A pair of lugs forms the fork that holds the rear eye of an actuator inside a welded boom.

Datum: the corner where the underside of the boom's back meets the front face of a cross wall. Distances are forward and down, in mm.

- Pin of 20 diameter at 31 forward, 180 down. It enters from one side and runs through both lugs.
- The pin's head is kept by an M5 screw, 16.5 behind the pin's centre.
- The cross wall reaches 198 down. The lug is welded to it and to the back; those two plates are themselves joined by a weld in the corner.
- The actuator's eye is 36 across and swings about 9 degrees.
- Rated rod thrust 20 kN, shared by the two lugs; it can also pull, with about 12 kN.
- 80 a year, both lugs alike.

Each lug takes 10 kN. In 10 mm S355 the pin presses with 10,000 / (20 x 10) = 50 MPa. The end is rounded at 22 mm about the pin, which leaves 12 mm of steel round the hole; a 12 kN pull puts 6,000 / (24 x 10) = 25 MPa there.

The lug lies against the cross wall for 190 mm, down to its lower edge, and against the back for 22 mm, so the weld is long and the thrust goes straight into the wall. An 8 mm corner cut clears the weld between those plates. The blank is cut by laser. The pin hole is reamed and the M5 tapped after welding, in line through the pair, with a 1 mm lead-in for the pin. The boom's side walls reach 201 mm down here and cover these holes from both sides, so they are machined with an angle head from the boom's open underside.

The part in CadQuery (millimetres):

```python
"""Tilt lug. x runs forward and y up; the brief's datum lies at x = 90, y = 22."""

import math
import cadquery as cq

PLATE_T = 10
BOOM_T = 6
BACK_Z = 28
LEAD_IN = 1
TILT_FOOT = (121, -158)
BULKHEAD_X = 90
BULKHEAD_Z = (-100, -176)
PIN_D = 20
PIN_LOCK = 16.5
LUG_R = 22


def cos(angle):
    return math.cos(math.radians(angle))


def sin(angle):
    return math.sin(math.radians(angle))


def lug_end(before, after, pin):
    """Start, middle and end of the arc about a pin, between these two corners of an anticlockwise outline."""
    aim = lambda start, side: math.degrees(math.atan2(pin[1] - start[1], pin[0] - start[0]) + side * math.asin(LUG_R / math.dist(start, pin)))
    first, last = aim(before, -1) - 90, aim(after, 1) + 90
    return [(pin[0] + LUG_R * cos(a), pin[1] + LUG_R * sin(a)) for a in (first, (first + last) / 2, last)]


UNDER_BACK = BACK_Z - BOOM_T

heel, brow = (BULKHEAD_X, BULKHEAD_Z[1]), (BULKHEAD_X + 30, UNDER_BACK)
arc_start, arc_middle, arc_end = lug_end(heel, brow, TILT_FOOT)

# A plate on z = 0.
plate = (
    cq.Workplane("XY")
    .moveTo(*heel)
    .lineTo(*arc_start)
    .threePointArc(arc_middle, arc_end)
    .lineTo(*brow)
    .lineTo(BULKHEAD_X + 8, UNDER_BACK)
    .lineTo(BULKHEAD_X, UNDER_BACK - 8)
    .close()
    .extrude(PLATE_T)
)

# A lug's hole for an actuator pin, and the one for the screw that locks the pin.
result = (
    plate
    .faces(">Z").workplane(origin=(0, 0, 0))
    .pushPoints([TILT_FOOT])
    .hole(PIN_D)
    .faces(">Z").edges(cq.selectors.RadiusNthSelector(0))
    .chamfer(LEAD_IN)
    .faces(">Z").workplane(origin=(0, 0, 0))
    .pushPoints([(TILT_FOOT[0] - PIN_LOCK, TILT_FOOT[1])])
    .hole(5)
)
```
